A guard over a toothed belt that drives a scrubbing roller at 1,000 rpm, close to a wet floor.

- Datum: the roller's axis, 30 above the floor, and the outer face of the steel plate that carries the drive.
- Belt outside radius 18 round the axis. The motor's axis lies 60.4 higher and moves 1 each way to tighten the belt; belt radius there 6.6, pulley flanges 7.4.
- The drive's shaft stands 18.3 out from the plate.
- Two M3 threads in the plate, 44 above the axis and 16.5 to each side.
- Room in the bumper: 25 out from the plate, 36 ahead of the axis and 30 behind it. A skid on the plate comes within 23 of the axis. As the roller's bristles wear it is set up to 3 higher, and then comes within 21.
- Water, detergent, grit and knocks from below.
- 2,000 a year.

Glass-filled nylon stays stiff at 2 mm wall and takes detergent and grit. A cap with one closed side moulds simply, so it is injection moulded and leaves the mould toward that side.

The outline is a plain slot shape of radius 21.5, with centres on the roller's axis and 52 above it. Inside, that leaves 1.5 mm round the belt at the plate and 1.2 at the closed end, where the outline is 0.3 smaller for release. The skid's full nose would clear it by 1.5 as first set, but overlap it by 0.5 when set 3 higher for worn bristles. A smaller cover is no cure: only 3 mm then lie between belt and skid, and a 2 mm wall would have 0.5 on each side. So the skid's designer is asked to take 1.5 mm off the sloping nose, measured square to the slope. That leaves 3 mm between skid and cover as first set, and 1 mm at the highest setting. At the top more than 3 mm remain over the pulley's flanges, enough for the motor's adjustment.

It is 21 deep, so the inner face stands 19 from the plate and clears the shaft's end by 0.7.

Two 7 mm bosses run the full depth and merge into the side walls, about 3 mm clear of the belt. Long M3 screws pass through them, so their heads are reached from outside and their pull doesn't bend the closed wall.

The model, in CadQuery:

```python
"""Belt cover, placed as in the robot: y to the back, z up from the floor.

The roller's axis lies at y = -122, z = 30, and the plate's outer face at x = -157; the cover stands out from it toward -x.
"""

import cadquery as cq

SIDES = (1, -1)  # behind the axis, ahead of it
WALL = 3  # the robot's larger mouldings; this cover's wall is 2
PLATE = 3
PIN_DRAFT = 0.6
ROOT, THIN_ROOT = WALL / 2, 1.2  # rounding of the closed end's edge, outside and inside
CLEAR = {3: 3.4, 4: 4.5, 5: 5.5, 6: 6.6, 10: 10.5}  # clearance holes
ROLLER_Y = -122
ROLLER_D = 60
ROLLER_Z = ROLLER_D / 2
DECK_X = (-154, 179)
COVER_R, COVER_TOP, COVER_DEEP = 21.5, 82, 21
COVER_HOLES = [(74, ROLLER_Y + s * 16.5) for s in SIDES]  # z, y

seat = DECK_X[0] - PLATE


def belt_cover_room(inset):
    r = COVER_R - inset
    end_r = r - 0.3
    length = COVER_TOP - ROLLER_Z
    return (
        cq.Workplane("ZY", origin=(seat, ROLLER_Y, (ROLLER_Z + COVER_TOP) / 2))
        .slot2D(length + 2 * r, 2 * r)
        .workplane(offset=COVER_DEEP - inset)
        .slot2D(length + 2 * end_r, 2 * end_r)
        .loft(ruled=True)
        .faces("<X")
        .edges()
        .fillet(THIN_ROOT if inset else ROOT)
    )


# z to the right, y up, facing -x
spots = cq.Workplane("ZY", origin=(seat, 0, 0)).pushPoints(COVER_HOLES)
bosses = spots.circle(7 / 2).extrude(COVER_DEEP - 1, taper=-PIN_DRAFT)

spots = cq.Workplane("ZY", origin=(seat, 0, 0)).pushPoints(COVER_HOLES)
holes = spots.circle((CLEAR[3] + 0.4) / 2).extrude(COVER_DEEP, taper=PIN_DRAFT)

cover = belt_cover_room(0).cut(belt_cover_room(2)).union(bosses).cut(holes)

result = cover
```
